Please design the face of our dancing robot: doll-like, white, with a small nose. Datum: midway between the ears, x sideways, y rearward, z up.

It mounts on a flat plate at y −23.1, through which two 2 mm tapping screws come from behind at x ±15, z 2, and reach 5 mm into the face. Two tinted eyes are glued in from the front. Each is 13 mm wide at the bottom, 10.2 at the top and 11.2 high, with rounded corners, centred at x ±10.5 between z −13.4 and −2.2. Their flat backs lie at y −28.5.

The hair's fringe hides everything above z −2. Its inside is at about y −42 in the middle and falls back to y −28 at x ±24. Locks of hair hang beside the cheeks from x ±21 at eye height, closing to ±17 at the chin, and end at z −33. The robot sometimes lands on its face. 100 a year.

A freely curved face at a hundred a year suits sintered PA12, which needs no tool and no draft.

The face is 40.6 mm wide at its widest, level with the fringe's edge, so it passes between the locks. It narrows to a chin at z −29.7. The nose reaches y −41.6, but at z −14.5, well below the fringe.

Each eye socket follows the eye's outline 3.5% larger, which leaves about 0.2 mm all round for glue, and has its floor at y −28.5.

Solid, the piece would be needlessly heavy so high on the robot. I hollow it from behind to y −27, which leaves 1.5 mm behind the eyes, and go deeper, to y −33.5, above and below them. The hollow is open at the back and top, where powder gets out and the fringe hides it. It stops at x ±12, so the screws at ±15 have solid material for 5.6 mm deep pilot holes.

The model, in CadQuery:

```python
"""Face mask."""

import math
import cadquery as cq

PILOT = 1.6
FACE_BACK = -23.1
FACE = [(-29.7, 1.2, -34.6, -32.4), (-28.6, 4.6, -35.8, -29.5), (-26.3, 10, -36.8, -26), (-23, 15, -37.7, -23.6), (-18, 17.9, -38.7, -22), (-11, 19.7, -39.3, -22), (-2, 20.3, -39.5, -22), (7, 18.5, -37, -22)]
EYE, EYE_BACK = [(4, -13.4, 2.6), (17, -13.4, 2.6), (15.6, -2.2, 4.4), (5.4, -2.2, 4.4)], -28.5
FACE_SCREWS = [(-15, 2), (15, 2)]


def outline(plane, corners):
    """A closed wire on a workplane through corners (u, v) or (u, v, radius)."""
    points, turns = [cq.Vector(c[0], c[1]) for c in corners], []
    for i, (p, corner) in enumerate(zip(points, corners)):
        if len(corner) == 2:
            turns.append([p])
            continue
        a, b = (points[i - 1] - p).normalized(), (points[(i + 1) % len(points)] - p).normalized()
        half, r = math.acos(a.dot(b)) / 2, corner[2]
        turns.append([p + a * (r / math.tan(half)), p + (a + b).normalized() * (r / math.sin(half) - r), p + b * (r / math.tan(half))])
    path = plane.moveTo(turns[0][0].x, turns[0][0].y)
    for i, turn in enumerate(turns):
        if i > 0:
            path = path.lineTo(turn[0].x, turn[0].y)
        if len(turn) == 3:
            path = path.threePointArc((turn[1].x, turn[1].y), (turn[2].x, turn[2].y))
    return path.close()


def pocket(width, z, r, depth):
    """A rounded oblong that goes into the face from its back."""
    return (
        cq.Workplane("XZ", origin=(0, FACE_BACK, sum(z) / 2))
        .rect(width, z[1] - z[0])
        .extrude(depth)
        .edges("|Y")
        .fillet(r)
    )


def eased(rows, count):
    """Rows at even steps, on curves that pass through the given ones and never overshoot them."""
    steps = [math.hypot(b[0] - a[0], max(abs(v - u) for u, v in zip(a[1:], b[1:]))) for a, b in zip(rows, rows[1:])]
    rates = [[(v - u) / h for u, v in zip(a, b)] for a, b, h in zip(rows, rows[1:], steps)]
    slopes = [rates[0], *([2 * p * q / (p + q) if p * q > 0 else 0 for p, q in zip(a, b)] for a, b in zip(rates, rates[1:])), rates[-1]]
    out = []
    for i in range(count):
        s, k = i * sum(steps) / (count - 1), 0
        while k < len(steps) - 1 and s > steps[k]:
            s, k = s - steps[k], k + 1
        t, h = s / steps[k], steps[k]
        out.append([(1 + 2 * t) * (1 - t) ** 2 * a + t * (1 - t) ** 2 * h * p + t * t * (3 - 2 * t) * b + t * t * (t - 1) * h * q
                    for a, b, p, q in zip(rows[k], rows[k + 1], slopes[k], slopes[k + 1])])
    return out


def face_skin():
    sections = []
    for z, half, front, back in eased(FACE, 12):
        cheek = [(half * u, back + (front - back) * v, z) for u, v in ((1, 0), (0.94, 0.4), (0.68, 0.76), (0.3, 0.94))]
        points = [*cheek, (0, front, z), *[(-x, y, z) for x, y, z in cheek[::-1]]]
        curve = cq.Edge.makeSpline([cq.Vector(*p) for p in points], parameters=list(range(9)))
        base = cq.Edge.makeLine(cq.Vector(-half, back, z), cq.Vector(half, back, z))
        sections.append(cq.Wire.assembleEdges([curve, base]))
    return cq.Solid.makeLoft(sections)


mask = cq.Workplane(obj=face_skin()).cut(
    cq.Workplane("XY").box(60, -FACE_BACK, 80).translate((0, FACE_BACK / 2, 0))
)

nose = [
    outline(cq.Workplane("XY", origin=(0, 0, z)), [(-half, -37), (0, tip, 0.5), (half, -37)]).val()
    for z, half, tip in ((-16.5, 1.5, -39), (-14.5, 3.6, -42), (-4, 1.5, -39.4))
]
mask = mask.union(cq.Workplane(obj=cq.Solid.makeLoft(nose, True)))

eye = outline(
    cq.Workplane("XZ", origin=(0, EYE_BACK, 0)),
    [(10.5 + (x - 10.5) * 1.035, -7.8 + (z + 7.8) * 1.035, r) for x, z, r in EYE],
).extrude(45 + EYE_BACK)
mask = mask.cut(eye).cut(eye.mirror("YZ"))

mask = (
    mask.cut(pocket(24, (-21, 12), 4, FACE_BACK + 27))   # hollow behind
    .cut(pocket(18, (-0.5, 12), 2, FACE_BACK + 33.5))
    .cut(pocket(18, (-21, -15), 2, FACE_BACK + 33.5))
)

mask = (
    mask.copyWorkplane(cq.Workplane("ZX", origin=(0, FACE_BACK, 0)))
    .pushPoints([(z, x) for x, z in FACE_SCREWS])
    .cskHole(PILOT, PILOT + 0.6, 90, depth=5.6)
)

result = mask
```
